- Fixes a replaceable plastic shoe under an inkjet head. Eggs push the shoe up as it slides over them.
- Datum: nozzle centre, on the head housing's underside; X along the sweep, Z up, mm.
- Housing: flat underside, 28 wide in X; M3 threads at (0, −16), (−7, 16) and (7, 16), reached from below.
- Cartridge snout: 19 × 21, centred, reaching down to Z −1.5. It must pass freely.
- Shoe: 68 × 50 outline, ends curving upward. It is held by two M3 screws from below, at X ±22.8, Z 1, on faces that rise outward at 25°. Its ink channel's roof is at Z −3.6, and no screw head may stand on the shoe's seat.
- Load 1.6 N steady, with a knock at each egg; the moving head should stay light.
- Ink mist and damp wiping. 400 a year.

Between the housing and the channel's roof there are 3.6 mm for plate and shoe together. A 2 mm plate leaves 1.6 mm of plastic below it. I use 5052, which bends well and keeps the head light, powder coated against ink.

The flat is 31 × 42 with a 20 × 22 window, 0.5 mm clear of the snout on every side. The snout ends 0.5 mm above the plate's lower face, so the shoe's seat does not touch it.

Two wings, 16 wide, turn up at 25° to follow the shoe's ends. That moves the shoe's screws out of the crowded middle. Their holes are sized for clinch nuts, because the shoe gets changed and threads cut in 2 mm of aluminium would wear.

The three housing screws are countersunk to 6.7, so their heads lie 0.2 below the face and the shoe seats flat.

CAD program (build123d, mm):

```python
"""Shoe plate."""

from functools import cache
from build123d import *

UP = (0, 0, 1)
SIDES = (-1, 1)
STANDING = (Align.CENTER, Align.CENTER, Align.MIN)
THICK = 2
CLEAR = {2: 2.4, 3: 3.4, 4: 4.5, 5: 5.5}  # clearance holes
CLINCH = {3: (4.2, 6.3, 1.5), 4: (5.4, 7.9, 2), 5: (6.4, 8.7, 2)}  # self-clinching nuts: hole, body, height
CONTACT_Y = -20.5
SNOUT_Y = -41.5
NOZZLE_Y = (CONTACT_Y + SNOUT_Y) / 2
SNOUT_WINDOW = (20, 22)
PLATE_L = 31
PLATE_W = 42
PLATE_R = 3
WING_W, WING_L, WING_ANGLE, WING_SCREW = 16, 11, 25, 6.2
SOLE_HOLES, SOLE_SINK = [(0, -47), (-7, -15), (7, -15)], 6.7  # the heads lie 0.2 below the face


def aim(at, z, x=None):
    """A place whose z axis points along z."""
    return Location(Plane(at, x_dir=x, z_dir=z))


def holes(d, depth, along, mouths):
    """Plain holes from their mouths along one direction."""
    with Locations(*[aim(mouth, along) for mouth in mouths]):
        Cylinder(d / 2, depth, align=STANDING, mode=Mode.SUBTRACT)


def countersinks(d, along, mouths):
    """Countersinks of 90 degrees for M3."""
    with Locations(*[aim(mouth, along) for mouth in mouths]):
        Cone(d / 2, CLEAR[3] / 2, (d - CLEAR[3]) / 2, align=STANDING, mode=Mode.SUBTRACT)


def disc(d, z0, z1, mode=Mode.ADD):
    with Locations((0, 0, z0)):
        Cylinder(d / 2, z1 - z0, align=STANDING, mode=mode)


def profile(corners, plane=Plane.XY):
    """A sketch through corners (x, y), or (x, y, radius) where they are rounded."""
    turning = sum(a[0] * b[1] - b[0] * a[1] for a, b in zip(corners, corners[1:] + corners[:1]))
    with BuildSketch(plane) as outline:
        Polygon(*[c[:2] for c in corners[::1 if turning > 0 else -1]], align=None)
        for x, y, radius in (c for c in corners if len(c) == 3):
            fillet(outline.vertices().sort_by_distance((x, y, 0))[0], radius)
    return outline.sketch


def mirrored(half):
    """The corners of an outline that is symmetric in x."""
    return half + [(-c[0], *c[1:]) for c in half[::-1]]


def sheet_edge(at, out, inside):
    """The edge where a flat ends: its middle on the outer face, the way out of the flat, and the side that it folds to."""
    return Plane(at, x_dir=Vector(out).cross(Vector(inside)), z_dir=inside)


def after_bend(edge, t, angle):
    """The plane of the leg that follows a bend on that edge."""
    return Plane(edge.location * Pos(0, 0, 2 * t) * Rot(angle, 0, 0) * Pos(0, 0, -2 * t))


def bend(edge, width, t, angle=90):
    """A bend on a sheet's edge; gives the plane of the leg that follows."""
    section = Plane(edge.location * Pos(0, 0, t / 2) * Rot(90, 0, 0)) * Face.make_rect(width, t)
    revolve(section, Axis(edge.from_local_coords((0, 0, 2 * t)), edge.x_dir), angle)
    return after_bend(edge, t, angle)


def leg(root, width, length, t, corner=0):
    """A rectangular flat after a bend; gives its far edge."""
    tip = (width / 2, length, corner) if corner else (width / 2, length)
    extrude(profile(mirrored([(width / 2, 0), tip]), root), t)
    return Plane(root.location * Pos(0, length, 0))


def wing_edge(side):
    """Where the shoe plate's flat ends, on its underside."""
    return sheet_edge((side * PLATE_L / 2, 0, -THICK), (side, 0, 0), UP)


def wing_hole(side):
    """The middle of a wing's hole, on its underside; z points up through the wing."""
    return after_bend(wing_edge(side), THICK, WING_ANGLE).location * Pos(0, WING_SCREW, 0)


@cache
def make_shoe_plate():
    """Its wings turn up with the shoe's ends. Origin: over the nozzles, on the housing's underside."""
    screws = [(x, y - NOZZLE_Y, -THICK) for x, y in SOLE_HOLES]
    with BuildPart() as plate:
        with BuildSketch():
            RectangleRounded(PLATE_L, PLATE_W, PLATE_R)
            RectangleRounded(*SNOUT_WINDOW, 1.5, mode=Mode.SUBTRACT)
        extrude(amount=-THICK)
        for i in SIDES:
            leg(bend(wing_edge(i), WING_W, THICK, WING_ANGLE), WING_W, WING_L, THICK, PLATE_R)
            with Locations(wing_hole(i)):
                disc(CLINCH[3][0], 0, THICK, Mode.SUBTRACT)
        holes(CLEAR[3], THICK, UP, screws)
        countersinks(SOLE_SINK, UP, screws)
    return plate.part


result = make_shoe_plate()
```
